- Two of these, in front of and behind the right leg of a transformer core, carry the hinge of a bearing heater's swinging yoke. 800 a year.
- Datum: the leg's centre line, midway between its two bolts; x points outboard.
- Leg: 70 mm wide, with alternating flux of about 1.35 T. Insulating sleeves of 11.96 mm pass through at z = ±17 mm and must locate the part within 0.05 mm.
- Hinge blocks: 27 × 54 mm, centred at x = 49.5, clamped between the two parts. M10 bolts at z = ±16; at the rear also an M5 screw at z = 0.
- Room: a coil ends at z = -30, a cover's lid is at z = 30.5 and its side wall at x = 65.5.
- The pair must not join up on the leg's inboard side, or it becomes a shorted turn.
- Load: if a 150 kg bearing, the heaviest that the heater takes, is let down on the open 14.5 kg yoke, 1,610 N acts downwards at x = 79.5, 222.5 mm in front of the leg's middle.

I use a flat 6 mm plate of 304 stainless. Ordinary steel beside the leg would draw stray flux and warm up; 304 is practically non-magnetic.

The load twists the pair and pushes the front plate down with 1,610 × 0.2225 / 0.076 = 4,710 N, plus half the weight, 805 N. At the leg's bolts that makes at most 4,710 × 0.0495 + 805 × 0.0795 = 297 N m, or 159 N/mm² with a section modulus of 1,870 mm³; 304 yields at about 205 N/mm².

The height of 58 mm uses nearly all the room between coil and lid. The plate runs from x = -30 to 63, so it stops inside the leg's inboard edge and 2.5 mm short of the cover.

Two 12 mm holes are drilled and reamed after laser cutting. They fit the sleeves within 0.04 mm, so the sleeves act as dowels and the hinge cannot creep. The M10 holes are 11 mm. The 5.5 mm hole is needed only at the rear, but with it one plate serves both sides.

The model, in build123d:

```python
"""Hinge plate. Clamps the right leg and reaches out to the hinge blocks. Origin: on the leg's centre line, midway between its two bolts. Drawn lying flat: y here is the brief's z."""

from build123d import *

CLEAR = {3: 3.4, 4: 4.5, 5: 5.5, 6: 6.6, 8: 9, 10: 11}
POLE_X = 143
LEG_HOLE = 12
LEG_TIE_PITCH = 34
POLE_PLATE_W, POLE_PLATE_H, POLE_PLATE_T = 60, 58, 6
BLOCK_X = 192.5
BLOCK_L = 27
HINGE_BOLT_PITCH = 32

reach = BLOCK_X - POLE_X
with BuildPart() as plate:
    with BuildSketch():
        with Locations((-POLE_PLATE_W / 2, 0)):
            RectangleRounded(POLE_PLATE_W / 2 + reach + BLOCK_L / 2, POLE_PLATE_H, 3, align=(Align.MIN, Align.CENTER))
        with GridLocations(0, LEG_TIE_PITCH, 1, 2):
            Circle(LEG_HOLE / 2, mode=Mode.SUBTRACT)
        with Locations((reach, 0)):
            Circle(CLEAR[5] / 2, mode=Mode.SUBTRACT)
            with GridLocations(0, HINGE_BOLT_PITCH, 1, 2):
                Circle(CLEAR[10] / 2, mode=Mode.SUBTRACT)
    extrude(amount=POLE_PLATE_T)

result = plate.part
```
